While a robot drives eight screws into a strip, a lid keeps the strip down in its nest. Between strips the operator swings it aside, flat, many times an hour.

Datum: the centre of the nest's top; y runs along the strip.
- Pivot pin: 8 in diameter, at y = -100.
- M5 stud with wing nut at y = 100. The lid swings clockwise off it, and the nut stays on.
- A 4 mm groove round the pivot, at radius 11, stops an M3 screw in the lid after 120 degrees. With the lid shut, that screw is at 150 degrees from +x.
- Screw line: x = 0, y = -63 to 63. The driving nozzle is 7 across.
- Strip: 30 x 170, centred on the datum. To take it out, the operator presses its end at y = 85, which tips up the end beside the pivot.
- A spacer at the pivot and a thin nut on the stud hold the lid 2.5 above the nest. The strip is flush with the nest, and two rubber pads 6 across and 3 high, at x = -11.5 and 11.5, y = 0, press it.
- 300 a year.

The lid needs a long opening, a slot that leaves the stud sideways, and edges that are safe to grab. I laser cut it from 2 mm stainless 304, which needs no coat to wear off, and tumble it.

The window is 16 x 152, so the nozzle has 4.5 mm each side and passes the end holes freely. The lid is 40 wide, which leaves 12 mm strips beside the window for the pads.

The pads are 0.5 mm taller than the gap. Over the 200 mm between pivot and stud the two strips have a stiffness of about 18 N/mm, so the pads press with about 9 N in all.

The stud's slot opens toward -x with a flared mouth, so loosening the wing nut is enough. The pivot hole is reamed, and the stop screw's M3 thread is cut in the lid. The pivot end is rounded.

A plain round end reaches 20 mm from the pivot, and the strip's end is only 15 mm away. Swung aside, such a lid still covers 5 mm of the strip, 2.5 mm above it, so the strip can't tip out. The pivot end therefore has a straight flat 14 mm from the pivot's centre, facing 210 degrees from +x with the lid shut. With the lid open, the flat lies 1 mm clear of the strip's end. Its two corners are rounded to 5 mm for the hand.

The model, in build123d:

```python
"""Nest lid. The screws are driven through its window. It lies higher than their heads, presses the strip with two rubber pads, and swings aside flat."""

from build123d import *

PX = (1, 0, 0)
PY = (0, 1, 0)
PZ = (0, 0, 1)


def pair(half, middle=0):
    return middle - half, middle + half


def ring(diameter, angles, z=0):
    return [Rot(0, 0, angle) * Pos(diameter / 2, 0, z) for angle in angles]


def on(place, pattern):
    """A piece's pattern, where that piece is fitted."""
    return [place * spot for spot in pattern]


PIVOT_Y = 100
PIVOT_D = 8
LID_W = 40
LID_T = 2
LID_STOP_R = 11
LID_STOP_ANGLE = 150
LID_STOP = on(Pos(0, -PIVOT_Y, 0), ring(2 * LID_STOP_R, [LID_STOP_ANGLE], LID_T))
CUT = Mode.SUBTRACT
DOWN = (Align.CENTER, Align.CENTER, Align.MAX)


def outline(corners):
    """A sketch through corners (u, v), or (u, v, radius) where they are rounded."""
    turning = sum(a[0] * b[1] - b[0] * a[1] for a, b in zip(corners, corners[1:] + corners[:1]))
    with BuildSketch() as sketch:
        Polygon(*[c[:2] for c in (corners if turning > 0 else corners[::-1])], align=None)
        for u, v, radius in (c for c in corners if len(c) == 3 and c[2]):
            fillet(sketch.vertices().sort_by_distance((u, v, 0))[0], radius)
    return sketch.sketch


def frame(us, vs, radius=0):
    return [(us[0], vs[0], radius), (us[1], vs[0], radius), (us[1], vs[1], radius), (us[0], vs[1], radius)]


def prism(section, axis, start, end, mode=Mode.ADD):
    """Extrudes a sketch or corners along X (drawn in y, z), Y (x, z) or Z (x, y)."""
    plane, way = {"X": (Plane.YZ.offset(start), PX), "Y": (Plane.XZ.offset(-start), PY), "Z": (Plane.XY.offset(start), PZ)}[axis]
    extrude(plane * (outline(section) if isinstance(section, list) else section), end - start, dir=way, mode=mode)


def drill(pattern, diameter, depth):
    with Locations(*pattern):
        Cylinder(diameter / 2, depth, align=DOWN, mode=CUT)


def tap_through(pattern, thread, depth):
    drill(pattern, thread, depth)


half = LID_W / 2
with BuildPart() as lid:
    # Between the first two corners lies a flat, 14 from the pivot: it clears the strip's end when the lid is open
    prism([(-half, 6.64 - PIVOT_Y, 5), (-4.62, -PIVOT_Y - half, 5), (half, -PIVOT_Y - half, half - 0.5), (half, PIVOT_Y + 10, 3), (-half, PIVOT_Y + 10, 2),
           (-half, PIVOT_Y + 3, 2), (2.6, PIVOT_Y + 3, 2.9), (2.6, PIVOT_Y - 3, 2.9), (-half, PIVOT_Y - 6, 2)], "Z", 0, LID_T)
    prism(frame(pair(8), pair(76), 3), "Z", 0, LID_T, CUT)
    drill([Pos(0, -PIVOT_Y, LID_T)], PIVOT_D, LID_T)
    tap_through(LID_STOP, 3, LID_T)

result = lid.part
```
